A 9 g servo is closed from below by this piece, which also keeps the motor and the board from dropping and holds the lead. All sizes in mm, from the body's centre and the servo's underside.
1. The case above begins at height 5.0, outline 22.7 × 12.2. Its rebate is 0.65 deep and begins 0.45 inside the outline.
2. Motor at x = 6.2, 10 across in y and 8 across its flats in x, ends at 2.85. A rear boss, 3.4 across, reaches 0.8 lower; terminals at y = ±3.5 reach 1.5 lower.
3. The board is 9.8 wide, runs from x = -10 to 2, and has its underside at 5.65.
4. Three 1.2 cores side by side leave through the -x end, just under height 5.0, and must not slide.
5. Four 1 × 20 screws at 19.9 × 9.3, heads 1.8 × 0.7, must end at height 20.8 and not stand out below.
6. Coarse dirt stays out. 500,000 a year.

The screws fix the underside: to end at 20.8 mm their heads must seat at 0.8 mm, so I sink them in counterbores of 1.9 mm, and the 0.7 mm heads stay inside.

The piece is an ABS moulding, a tray with 1.05 mm walls and 0.5° of draft. Tongues 0.5 mm high enter the rebate above and make a step in the path of dirt.

A ring under the motor's rear boss stops 0.15 mm short of it. It keeps the motor up without clamping it, and leaves the terminals free on both sides. Two rests rise to 5.5 mm under the board's edges, again with 0.15 mm to spare.

The lead's notch is 3.7 mm wide and 1.0 mm high. It squeezes the 1.2 mm cores by a sixth once the case is closed, so it needs no clip.

CAD program (FreeCAD, mm):

```python
"""Bottom cover."""

import FreeCAD as App
import Part
from FreeCAD import Vector
import math

CASE_L, CASE_W, CASE_R = 22.7, 12.2, 0.7
EDGE_R = 0.3
WALL = 1.05
DRAFT = 0.5
LOWER_SEAM_Z = 5.0
UPPER_SEAM_Z = 15.9
DECK_Z = UPPER_SEAM_Z - WALL
LIP_INSET, LIP_H = 0.5, 0.5  # stepped lip at the seam
FIT, END_FLOAT = 0.05, 0.15  # play a side at lips and pockets, and play along the axes
LEAD_IN = 0.2  # room under the motor's rim, and the rests' overlap with the side walls
RIB_W = 0.7
SCREW_PITCH_X, SCREW_PITCH_Y = 19.9, 9.3
SCREW_SEAT_Z, SCREW_SEAT_D = 0.8, 1.9
SCREW_CLEAR_D = 1.15
COLUMN_R = 1.45
CENTRES = 6.0
MOTOR_CENTRES = 5.6
OUTPUT_X = -5.4
PIN_X = OUTPUT_X + CENTRES
MOTOR_X = PIN_X + MOTOR_CENTRES
MOTOR_D = 10.0
MOTOR_FLATS = 8.0
MOTOR_L = 12.0
MOTOR_BOSS_D = 3.4
MOTOR_BOSS_H = 0.8
MOTOR_END_Z = DECK_Z - MOTOR_L
POT_RIB_X = (-3.5, -1.5, -7.2)
BOARD_REST_Y = 4.3
CORE_D = 1.2
NOTCH_H = 1.0  # squeezes the insulation by a sixth
SCREW_PLACES = [(i * SCREW_PITCH_X / 2, j * SCREW_PITCH_Y / 2) for i in (-1, 1) for j in (-1, 1)]


def taper(height):
    """How far a drafted wall leans over a height."""
    return height * math.tan(math.radians(DRAFT))


def box(length, width, height, x, y, z):
    """A box centred on x and y, standing on z."""
    return Part.makeBox(length, width, height, Vector(x - length / 2, y - width / 2, z))


def outline(corner, z):
    """A closed wire from the points of its +x +y corner, whose middle three make an arc."""
    corners = []
    for i, j in ((1, 1), (-1, 1), (-1, -1), (1, -1)):
        points = [Vector(i * x, j * y, z) for x, y in corner]
        corners.append(points if i * j > 0 else points[::-1])
    m = len(corner) // 2
    curves = []
    for n, p in enumerate(corners):
        curves += [Part.LineSegment(a, b) for a, b in zip(p[:m - 1], p[1:m])]
        curves.append(Part.Arc(p[m - 1], p[m], p[m + 1]))
        curves += [Part.LineSegment(a, b) for a, b in zip(p[m + 1:], p[m + 2:])]
        curves.append(Part.LineSegment(p[-1], corners[(n + 1) % 4][0]))
    return Part.Wire([c.toShape() for c in curves])


def case_outline(z, inset=0.0):
    x, y, r = CASE_L / 2 - inset, CASE_W / 2 - inset, CASE_R - inset
    k = r * (1 - math.sqrt(0.5))
    return outline([(x, y - r), (x - k, y - k), (x - r, y)], z)


def room_outline(z, inset=WALL, column=COLUMN_R):
    """The inside of the walls, less the four screw columns."""
    x, y = CASE_L / 2 - inset, CASE_W / 2 - inset
    cx, cy = SCREW_PITCH_X / 2, SCREW_PITCH_Y / 2
    k = column * math.sqrt(0.5)
    return outline(
        [(x, cy - column), (cx, cy - column), (cx - k, cy - k), (cx - column, cy), (cx - column, y)], z
    )


def lip(z):
    """Four tongues between the columns, which enter the rebate of the piece above."""
    tongues = Part.Face(room_outline(z, LIP_INSET, COLUMN_R + FIT)).extrude(Vector(0, 0, LIP_H))
    return tongues.cut(box(CASE_L - 2 * WALL, CASE_W - 2 * WALL, 3 * LIP_H, 0, 0, z - LIP_H))


def room(seam_z, floor_z):
    """The hollow of a case piece, drafted from its open side."""
    lean = taper(abs(seam_z - floor_z))
    return Part.makeLoft(
        [room_outline(floor_z, WALL + lean, COLUMN_R + lean), room_outline(seam_z)], True, True
    )


def motor_pocket(z, play, height):
    """The round sides of the can, cut into the side walls and the two columns beside it."""
    can = Part.makeCylinder(MOTOR_D / 2 + FIT / 2 + play, height, Vector(MOTOR_X, 0, z))
    return can.common(box(MOTOR_FLATS - 2 * FIT, 2 * MOTOR_D, height, MOTOR_X, 0, z))


def board_rest(x, y, length, width, z, height):
    """A drafted rib, narrowest at its top."""
    sections = []
    for level, inset in ((z, 0.0), (z + height, taper(height))):
        a, b = length / 2 - inset, width / 2 - inset
        sections.append(Part.makePolygon([
            Vector(x + i * a, y + j * b, level)
            for i, j in ((-1, -1), (1, -1), (1, 1), (-1, 1), (-1, -1))
        ]))
    return Part.makeLoft(sections, True, True)


cover = Part.makeLoft([case_outline(0, taper(LOWER_SEAM_Z)), case_outline(LOWER_SEAM_Z)], True, True)
cover = cover.makeFillet(EDGE_R, [e for e in cover.Edges if e.CenterOfMass.z < 0.01])
cover = cover.cut(room(LOWER_SEAM_Z, WALL))
cover = cover.fuse(lip(LOWER_SEAM_Z)).removeSplitter()
cover = cover.cut(motor_pocket(MOTOR_END_Z - LEAD_IN, FIT, LOWER_SEAM_Z + LIP_H))

# Notch that grips the lead
cover = cover.cut(
    box(3 * WALL, 3 * CORE_D + 2 * FIT, NOTCH_H + LIP_H, -CASE_L / 2, 0, LOWER_SEAM_Z - NOTCH_H)
)

# A ring under the motor and two rests under the board keep both from dropping
ring_h = MOTOR_END_Z - MOTOR_BOSS_H - END_FLOAT - WALL
ring_base = Vector(MOTOR_X, 0, WALL)
ring = Part.makeCylinder(MOTOR_BOSS_D / 2, ring_h, ring_base).cut(
    Part.makeCylinder(MOTOR_BOSS_D / 2 - RIB_W, ring_h, ring_base)
)
rest_w = CASE_W / 2 - WALL - BOARD_REST_Y + LEAD_IN
rests = [
    board_rest(POT_RIB_X[0], j * (BOARD_REST_Y + rest_w / 2), WALL, rest_w, WALL, LOWER_SEAM_Z + LIP_H - WALL)
    for j in (-1, 1)
]
cover = cover.multiFuse([ring] + rests).removeSplitter()

# Counterbored screw holes
for x, y in SCREW_PLACES:
    cover = cover.cut(Part.makeCylinder(SCREW_SEAT_D / 2, SCREW_SEAT_Z, Vector(x, y, 0)))
    cover = cover.cut(Part.makeCylinder(SCREW_CLEAR_D / 2, LOWER_SEAM_Z, Vector(x, y, 0)))

result = cover.removeSplitter()
Part.show(result)
```
